The back of a robot's palm has open windows with cords and casings behind them. A cover must close most of them and round off the back of the hand. x points to the thumb, y out of the palm, z up from the wrist.

- Palm frame: flat back at y -8.6. It spans x -27 to 19 at z 8 and x -45 to 39 near the knuckles.
- Fastening points: M3 threads, 4 mm deep, at (x, z) (11, 57), (-15.5, 47.9) and (-15.2, 28.3).
- Four screws with 5.6 mm heads, at (29.5, 102), (8, 111), (-14, 101) and (-35, 87), must stay reachable with the cover on.
- Wrist disc: 42 mm across, top at z 3, turns with the hand.
- The thumb's own cover lies beyond x 23 at z 26 and x 34 at z 50.
- Load: knocks only. Visible face. 40 a year.

This is a thin, curved, visible shell made 40 times a year, so it is sintered in PA12. It stands on edge in the machine, which keeps layer steps off the crown.

The wall is 2 mm. The crown rises to y -19 near the wrist and falls toward the knuckles. Ripples up to 1 mm deep fan out toward the fingers, on both faces, so the wall keeps its thickness.

The upper edge follows the row of knuckles and stays 11 to 13 mm below the four screws' centres, so a finger's spring can be freed without taking the cover off. The lower edge begins at about z 4, just above the wrist disc.

At each fastening point a solid 8.4 mm column stands on the frame, so the screw clamps the column and doesn't bend the shell. The head's seat lies 6 mm above the frame. An M3 × 10 screw then fills the 4 mm thread exactly.

CAD program (build123d, mm):

```python
"""Back cover."""

import math
from build123d import *

FAR = 20  # a cutter's reach
HIGH = (Align.CENTER, Align.CENTER, Align.MAX)
CLEAR = {2.5: 2.9, 3: 3.4}  # clearance holes by thread
BUTTON = {2.5: (4.7, 1.4), 3: (5.7, 1.65), 5: (9.5, 2.75)}  # ISO 7380 heads: across, high
FRAME_BACK = -8.6
COVER_WALL, COVER_BOSS = 2, 8.4
COVER_ROWS = [(1, -24.5, 15.5, -18.6), (12, -26, 17.3, -19), (21, -27.6, 19.4, -19), (30, -30.6, 21.3, -18.6), (38, -36, 24, -18.2), (49, -39.9, 29.5, -17.6), (61, -41.8, 35, -17), (73, -42.2, 36.6, -16), (85, -42.2, 37.4, -14.8), (102, -42.2, 37.4, -13)]
COVER_N, RIDGE_H, RIDGE_AT, RIDGE_PITCH = 2.5, 1, 0.24, 0.54  # sinews that fan out to the knuckles, across the half width
COVER_TOP = [(-45, 66), (-41.5, 72), (-39, 74), (-33, 75.2), (-27, 77.8), (-22.5, 84), (-18, 88.5), (-12, 90), (-6, 92), (-1.3, 96.5), (5, 99), (11.5, 98.2), (18, 95.2), (24, 92.3), (30, 91.2), (35, 89.4), (39, 82)]
COVER_FOOT = [(20, 17), (16, 10.2), (10.5, 6), (0.5, 4.2), (-10, 5), (-19, 7.6), (-25, 12.4), (-30, 20)]
COVER_SCREWS, COVER_SEAT = [(11, 57), (-15.5, 47.9), (-15.2, 28.3)], -14.6


def facing(at, way):
    """A place at a point, with its z along a direction."""
    return Plane(at, z_dir=way).location


def bore(place, d, depth, above=0):
    """A flat-bottomed hole in the part being built, down from a place."""
    with Locations(place * Pos(0, 0, above)):
        Cylinder(d / 2, depth + above, align=HIGH, mode=Mode.SUBTRACT)


def eased(rows, count):
    """Rows at even steps, on curves that pass through the given ones and never overshoot them."""
    steps = [math.hypot(b[0] - a[0], max(abs(v - u) for u, v in zip(a[1:], b[1:]))) for a, b in zip(rows, rows[1:])]
    rates = [[(v - u) / h for u, v in zip(a, b)] for a, b, h in zip(rows, rows[1:], steps)]
    slopes = [rates[0], *([2 * p * q / (p + q) if p * q > 0 else 0 for p, q in zip(a, b)] for a, b in zip(rates, rates[1:])), rates[-1]]
    out = []
    for i in range(count):
        s, k = i * sum(steps) / (count - 1), 0
        while k < len(steps) - 1 and s > steps[k]:
            s, k = s - steps[k], k + 1
        t, h = s / steps[k], steps[k]
        out.append([(1 + 2 * t) * (1 - t) ** 2 * a + t * (1 - t) ** 2 * h * p + t * t * (3 - 2 * t) * b + t * t * (t - 1) * h * q for a, b, p, q in zip(rows[k], rows[k + 1], slopes[k], slopes[k + 1])])
    return out


def arch(z, x0, x1, foot, crown, ridge=0):
    """A section at height z that rises from the line y = foot to its crown, rippled by sinews."""
    points = []
    for k in range(33):
        s = -math.cos(math.pi * k / 32)
        rise = (1 - abs(s) ** COVER_N) ** (1 / COVER_N)
        ripple = ridge * (1 - math.cos(2 * math.pi * (s - RIDGE_AT) / RIDGE_PITCH)) / 2
        points.append(Vector((x0 + x1 + (x1 - x0) * s) / 2, foot + (crown - foot + ripple) * rise, z))
    return Wire([Edge.make_spline(points, parameters=list(range(33))), Edge.make_line(points[-1], points[0])])


def on_back(x, z, y=FRAME_BACK):
    return facing((x, y, z), (0, -1, 0))


rows = [(*row, RIDGE_H * (0.25 + 0.75 * row[0] / COVER_ROWS[-1][0])) for row in eased(COVER_ROWS, 20)]
with BuildPart() as room:
    add(Solid.make_loft([arch(z, x0 + COVER_WALL, x1 - COVER_WALL, FRAME_BACK + 0.5, crown + COVER_WALL, ridge) for z, x0, x1, crown, ridge in rows]))
    with Locations([on_back(x, z) for x, z in COVER_SCREWS]):
        Cylinder(COVER_BOSS / 2, 2 * FAR, mode=Mode.SUBTRACT)
with BuildPart() as cover:
    add(Solid.make_loft([arch(z, x0, x1, FRAME_BACK, crown, ridge) for z, x0, x1, crown, ridge in rows]))
    add(room.part, mode=Mode.SUBTRACT)
    with BuildSketch(Plane.XZ):
        with BuildLine():
            Spline(*COVER_TOP)
            Polyline(COVER_TOP[-1], (COVER_TOP[-1][0], COVER_FOOT[0][1]), COVER_FOOT[0])
            Spline(*COVER_FOOT)
            Polyline(COVER_FOOT[-1], (COVER_TOP[0][0], COVER_FOOT[-1][1]), COVER_TOP[0])
        make_face()
    extrude(amount=2 * FAR, mode=Mode.INTERSECT)
    for x, z in COVER_SCREWS:
        bore(on_back(x, z, COVER_SEAT), BUTTON[3][0] + 0.3, 0, FAR)
        bore(on_back(x, z, COVER_SEAT), CLEAR[3], FAR)

result = cover.part
```
